This disc carries three swinging blades under a robotic mower. Datum: spindle axis and the underside of the driving hub's flange, heights upward.

- Hub: flange 44 mm across, pilot 14 across and 3 long, three M4 threads at 15.5 mm radius.
- The hub's centre screw reaches down to -6.8.
- Blade pivots: three, evenly spaced at 66 mm radius. Each screw's shoulder bears at -8.8, and its M4 thread reaches 7.5 mm above that. It must run in metal.
- Blade tips reach 89.5 mm radius; the blades swing freely just below -8.8.
- A fixed shield lies above: at 5.5 within 37 mm radius, at 13 beyond 55 mm. Its four screw heads, at 30.5 mm radius, hang down to 2.3.
- 2,800 rpm, 0.35 N m at most; each blade pulls outward with 15 N and hits stones.
- Wet grass.
- 150,000 a year.

Stones and wet grass ask for a tough, stiff plastic, so the disc is moulded in PA6-GF30 with a 3.5 mm wall. It is 150 mm across, which lets each blade reach 14.5 mm past the rim.

The middle is dished up to the hub's flange. The three hub screws and the centre screw then sit inside the dish, above the rim's underside at -8.8, and cannot catch grass. The dish's cone and a raised three-lobed field also stiffen the plate without thicker walls.

The field's flank leans 25°, so it is offset sideways by 1 / cos 25° = 1.1 of the wall. That keeps 3.5 mm all along the field's edge, between the hub and the blades. An offset of only 0.6 of the wall would thin it to 1.9 mm and leave (1.9 / 3.5)² = 0.29 of the bending strength there.

A 14.2 mm hole centres the disc on the pilot. The peak torque puts 350 / (3 x 15.5) = 7.5 N on each hub screw.

Each pivot has a boss 10.5 mm across, with a blind hole for a heat-set M4 insert 8 mm long, flush with the underside. The screw's shoulder therefore bears on metal. About 2 mm of plastic closes the hole above, and the boss stays some 10 mm below the shield. The hole is 5.6 mm wide, for the usual M4 insert; 5 mm would be too tight and could split the boss. 2.4 mm of plastic remains round it. If the insert's maker states another size, the hole must follow it before the disc is made.

The part in CadQuery (millimetres):

```python
"""Cutting disc. The underside of the hub's flange, the brief's datum, lies at z = 70."""

import math
import cadquery as cq

CUT_HIGH = 60
WALL = 3.5
DRAFT = 1
FINE_DRAFT = 0.6  # ribs, bosses and bores
DISC_R = 75
BLADE_PIVOT_R = 66
HUB_BOLT_R = 15.5
HUB_SEAT_Z = 70
DISH_LEAN = 58  # of the disc's dished middle, from the spindle


def slope(angle):
    return math.tan(math.radians(angle))


def polar(r, angle):
    return (r * math.cos(math.radians(angle)), r * math.sin(math.radians(angle)))


def ring_of(r, count, start=0):
    return [polar(r, start + 360 * k / count) for k in range(count)]


def peg(at, d, length, draft=FINE_DRAFT):
    """A drafted round, d across at its start; it narrows upwards, or widens if the draft is negative."""
    return cq.Workplane(obj=cq.Solid.makeCone(d / 2, d / 2 - length * slope(draft), length, cq.Vector(*at)))


HUB_BOLTS = ring_of(HUB_BOLT_R, 3, 60)
BLADE_ANGLES = (0, 120, 240)
DISC_Z, INSERT_SIZE = CUT_HIGH + 1.2, (5.6, 8)  # the width is that of the hole for a usual M4 insert


def disc_body(depth):
    """What lies under the disc's underside, or depth above it: a rim, a three-lobed field and a dished middle."""
    aside = depth / math.cos(math.radians(25))  # keeps the full wall along the field's leaning flank
    lobes = peg((0, 0, DISC_Z - 5), 2 * (DISC_R - 6 + aside), 7.5 + depth, 25)
    for a in BLADE_ANGLES:
        lobes = lobes.cut(peg((*polar(BLADE_PIVOT_R + 5, a), DISC_Z - 6), 2 * (15 - aside), 15, -25))
    dish = peg(
        (0, 0, DISC_Z - 5),
        2 * (42 + depth / math.cos(math.radians(DISH_LEAN))),
        HUB_SEAT_Z - WALL - DISC_Z + 5 + depth,
        DISH_LEAN,
    )
    rim = cq.Workplane("XY", origin=(0, 0, DISC_Z - 5)).circle(DISC_R + 5).extrude(5 + depth)
    return rim.union(lobes).union(dish)


def make_disc():
    disc = disc_body(WALL).intersect(peg((0, 0, DISC_Z), 2 * DISC_R, 20, DRAFT))
    for a in BLADE_ANGLES:
        disc = disc.union(peg((*polar(BLADE_PIVOT_R, a), DISC_Z + 1), 10.5, INSERT_SIZE[1] + 2.5))
    disc = disc.cut(disc_body(0))

    # for heat-set inserts M4, flush with the underside
    inserts = (
        cq.Workplane("XY", origin=(0, 0, DISC_Z))
        .pushPoints([polar(BLADE_PIVOT_R, a) for a in BLADE_ANGLES])
        .circle(INSERT_SIZE[0] / 2)
        .extrude(INSERT_SIZE[1] + 1.5)
    )
    hub_holes = (
        cq.Workplane("XY", origin=(0, 0, HUB_SEAT_Z))
        .circle(14.2 / 2)
        .pushPoints(HUB_BOLTS)
        .circle(4.5 / 2)
        .extrude(-WALL)
    )
    return disc.cut(inserts).cut(hub_holes)


result = make_disc()
```
